A gripper jaw slides on two 10 mm rods that it holds, and carries a long finger on its outer face. Positions are y, z from the middle of the inner face's lower edge. Its own rods enter 10 mm deep at (-13.5, 35) and (13, 9.5). Each ends in a 9.3 mm nose, 2.5 mm long, with a flat 3.8 mm from the axis toward +y and an M5 thread in its end.

The other jaw's rods, also 10 mm, come 15 mm past the inner face at (13.5, 35) and (-13, 9.5). The finger has M4 screws at (0, 8.5), (0, 40.5) and (±15, 24.5), with 6 mm sleeves round the first two. A switch cam may be held on the side at y -27.5 by two M2.5 screws, at z 5.5, 3 and 10.5 mm from the inner face.

The grip bends each held rod with up to 10.3 N m, against 8.5 kN of screw force. Mounting plates may lie at z 49 or y ±28. The gripper works in coolant, and 1,000 jaws are needed a year.

The rod seats decide the material. On the nose's end face of about 43 mm², 8.5 kN is 200 MPa, and bending raises the edge to about 350 MPa. That is beyond 6061, so the jaw is milled from 7075-T6 and hard anodised.

Its 26 mm thickness is 10 mm of seat, 10.5 mm of solid metal under the screw and a 5.5 mm counterbore that sinks the head below the finger's seat. The floor of each seat is D-shaped, so the rod can enter only one way round and cannot turn under the screw.

The other jaw's rods get 12 mm blind holes, 22 mm deep, which they never touch. Top and sides stop 0.5 mm short of the mounting plates. Rod seats and inner face are cut in one set-up, which keeps the rods parallel.

CAD program (FreeCAD, mm):

```python
"""Jaw."""

import math
import FreeCAD as App
import Part
from FreeCAD import Vector

PITCH = {2.5: 0.45, 3: 0.5, 4: 0.7, 5: 0.8}  # ISO metric coarse threads
DRILL_POINT = 140
LEAD = 0.3  # lead-in of small seats
PLAY = 0.03  # clearance between the nose's flat and the seat's
BODY_W, BODY_H = 56, 49
EDGE = 1.5  # chamfer on all edges of the jaw's block
CYL_Y = 13.5
CYL_Z = 35
RACK_Y, RACK_Z = 13, 9.5
SLEEVE_SEAT = 2
ROD = 10
ROD_SEAT = 10
NOSE_FLAT = 3.8
JAW_T = 26
JAW_SET_BACK = 0.5  # of its top and sides, to run clear of a plate on either mounting side
JAW_W, JAW_H = BODY_W - 2 * JAW_SET_BACK, BODY_H - JAW_SET_BACK
ROD_SCREW_HOLE, ROD_SCREW_BORE, ROD_SCREW_SUNK = 5.3, 10, 5.5  # ISO 273 fine hole and counterbore for ISO 4762 M5
KEY_D, KEY_H, KEY_R = 9.9, 2.2, 1.6  # the D-shaped foot of a rod's seat, which takes the nose
TAIL_ROOM, TAIL_ROOM_DEPTH = 12, 22  # blind holes for the other jaw's rods
HELD_RODS = [(-CYL_Y, CYL_Z), (RACK_Y, RACK_Z)]  # y, z of a jaw's own piston rod and rack
FREE_RODS = [(-y, z) for y, z in HELD_RODS]
CAM_THREAD, CAM_DEPTH, CAM_XS, CAM_Z = 2.5, 5, (3, 10.5), 5.5  # threads for a switch cam
FINGER_SCREW_Y, FINGER_SCREW_Z, FINGER_SCREW_MID = 15, 16, BODY_H / 2
CENTRED_SCREWS = [(0, FINGER_SCREW_MID + s * FINGER_SCREW_Z) for s in (1, -1)]
FINGER_SCREWS = CENTRED_SCREWS + [(s * FINGER_SCREW_Y, FINGER_SCREW_MID) for s in (-1, 1)]
FINGER_THREAD = 4
FINGER_THREAD_DEPTH = 12
FINGER_SLEEVE = 6
SLEEVE_DRILL, SLEEVE_DRILL_DEPTH = 5.8, 2.6  # ahead of the reamer
FRONT = Vector(0, -1, 0)
RIGHT = Vector(1, 0, 0)
LEFT = Vector(-1, 0, 0)


def core(thread):
    return round(thread - PITCH[thread], 2)


def core_depth(thread, depth):
    return depth + 2 * PITCH[thread]


def point_length(d):
    return d / 2 / math.tan(math.radians(DRILL_POINT / 2))


def bore(p, face, d, depth):
    """A cylinder that enters a face with this normal at p."""
    return Part.makeCylinder(d / 2, depth, p, face * -1)


def drilled(p, face, d, depth):
    point = Part.makeCone(d / 2, 0, point_length(d), p - face * depth, face * -1)
    return [bore(p, face, d, depth), point]


def tapped(p, face, thread, depth):
    return drilled(p, face, core(thread), core_depth(thread, depth)) + [bore(p, face, thread, depth)]


def seat(p, face, d, depth, lead=LEAD):
    """A flat-bottomed bore with a lead-in."""
    tools = [bore(p, face, d, depth)]
    if lead:
        tools.append(Part.makeCone(d / 2 + lead, d / 2, lead, p, face * -1))
    return tools


def chamfered_rectangle(a, b):
    """Corner points of a rectangle from (0, 0) to (a, b) with chamfered corners."""
    return [
        (EDGE, 0), (a - EDGE, 0), (a, EDGE), (a, b - EDGE),
        (a - EDGE, b), (EDGE, b), (0, b - EDGE), (0, EDGE),
    ]


def prism(points, direction):
    return Part.Face(Part.makePolygon(points + points[:1])).extrude(direction)


def chamfered_block(length, width, height):
    """The jaw's block, standing on z = 0; its chamfers meet in mitres."""
    y0 = -width / 2
    top = prism([Vector(u, y0 + v, 0) for u, v in chamfered_rectangle(length, width)], Vector(0, 0, height))
    front = prism([Vector(u, y0, v) for u, v in chamfered_rectangle(length, height)], Vector(0, width, 0))
    side = prism([Vector(0, y0 + u, v) for u, v in chamfered_rectangle(width, height)], Vector(length, 0, 0))
    return top.common(front).common(side).removeSplitter()


def jaw_key(y, z):
    """The D-shaped floor of a rod's seat, with the flat that clocks the rod."""
    r = KEY_D / 2
    flat = NOSE_FLAT + PLAY
    # centre of the upper corner's fillet, and its direction from the rod's axis
    cy = flat - KEY_R
    angle = math.acos(cy / (r - KEY_R))
    cz = (r - KEY_R) * math.sin(angle)
    my, mz = cy + KEY_R * math.cos(angle / 2), cz + KEY_R * math.sin(angle / 2)
    ey, ez = r * math.cos(angle), r * math.sin(angle)

    def at(u, v):
        return Vector(ROD_SEAT, y + u, z + v)

    outline = [
        Part.LineSegment(at(flat, -cz), at(flat, cz)),
        Part.Arc(at(flat, cz), at(my, mz), at(ey, ez)),
        Part.Arc(at(ey, ez), at(-r, 0), at(ey, -ez)),
        Part.Arc(at(ey, -ez), at(my, -mz), at(flat, -cz)),
    ]
    return Part.Face(Part.Wire([c.toShape() for c in outline])).extrude(LEFT * KEY_H)


jaw = chamfered_block(JAW_T, JAW_W, JAW_H)
tools = []
# seats of its own rods, and room for the other jaw's
for y, z in HELD_RODS:
    tools += seat(Vector(0, y, z), LEFT, ROD, ROD_SEAT - KEY_H)
    tools.append(jaw_key(y, z))
for y, z in FREE_RODS:
    tools += drilled(Vector(0, y, z), LEFT, TAIL_ROOM, TAIL_ROOM_DEPTH)
    tools += seat(Vector(0, y, z), LEFT, TAIL_ROOM, TAIL_ROOM_DEPTH)
# finger face
for y, z in HELD_RODS:
    tools.append(bore(Vector(JAW_T, y, z), RIGHT, ROD_SCREW_HOLE, JAW_T))
    tools.append(bore(Vector(JAW_T, y, z), RIGHT, ROD_SCREW_BORE, ROD_SCREW_SUNK))
for y, z in FINGER_SCREWS:
    tools += tapped(Vector(JAW_T, y, z), RIGHT, FINGER_THREAD, FINGER_THREAD_DEPTH)
for y, z in CENTRED_SCREWS:
    tools += seat(Vector(JAW_T, y, z), RIGHT, SLEEVE_DRILL, SLEEVE_DRILL_DEPTH, lead=0)
    tools += seat(Vector(JAW_T, y, z), RIGHT, FINGER_SLEEVE, SLEEVE_SEAT)
for x in CAM_XS:
    tools += tapped(Vector(x, -JAW_W / 2, CAM_Z), FRONT, CAM_THREAD, CAM_DEPTH)

for tool in tools:
    jaw = jaw.cut(tool)

result = jaw.removeSplitter()
Part.show(result)
```
